The outlet of a screw compressor's casing has to be joined to a pipe in a way that can be unbolted. The casing offers a flat machined face with a 38 mm bore and four M12 threads, 20 mm deep, on a rectangle of 69.9 x 35.7 mm about the bore's centre (SAE code 61, 1 1/2). The pipe is 304 stainless, 48.3 mm outside and 42.7 inside, and will be welded on square to that face. Air and oil pass at up to 110 °C; the joint must hold 13 bar and stay tight on a machine that vibrates. Quantity: 300 a year.

Since the pipe is 304, I use the same steel and mill the flange from a block; 300 a year don't justify a forging die. It is 94 x 68 x 18 mm with a 38 mm bore to match the casing. A socket 48.5 mm wide and 6 mm deep centres the pipe for welding. On the casing side a groove between diameters of 45 and 53 mm, 2.3 mm deep, squeezes a 3 mm O-ring by 0.7 mm. Pressure on the groove's outer diameter pushes with 1.3 × π/4 × 53² = 2.9 kN, only 0.7 kN a screw, so the thickness serves stiffness and the weld more than strength. The four holes are 13.5 mm. Between the pipe and the screws' 18 mm heads about 6 mm stay free, and the weld must keep within that.

The model, in CadQuery:

```python
"""Discharge flange."""

import cadquery as cq

CLEAR = {4: 4.5, 5: 5.5, 6: 6.6, 8: 9, 10: 11, 12: 13.5, 16: 18.5}
PIPE_D = 48.3
PORT_BORE = 38
SAE_BOLTS, SAE_FLANGE, SAE_T = (69.9, 35.7), (94, 68), 18  # SAE code 61, 1 1/2

FLANGE_ROUND, FLANGE_SOCKET, FLANGE_GROOVE = 14, (PIPE_D + 0.2, 6), (22.5, 26.5, 2.3)  # the O-ring's groove: radii, depth

inner, outer, deep = FLANGE_GROOVE
groove = cq.Workplane("XY").circle(outer).circle(inner).extrude(deep)

flange = (
    cq.Workplane("XY")
    .rect(*SAE_FLANGE)
    .extrude(SAE_T)
    .edges("|Z")
    .fillet(FLANGE_ROUND)
    .faces(">Z")
    .workplane(origin=(0, 0, SAE_T))
    .cboreHole(PORT_BORE, *FLANGE_SOCKET)
    .cut(groove)
    .faces(">Z")
    .workplane(origin=(0, 0, SAE_T))
    .rarray(*SAE_BOLTS, 2, 2)
    .hole(CLEAR[12])
)

result = flange
```
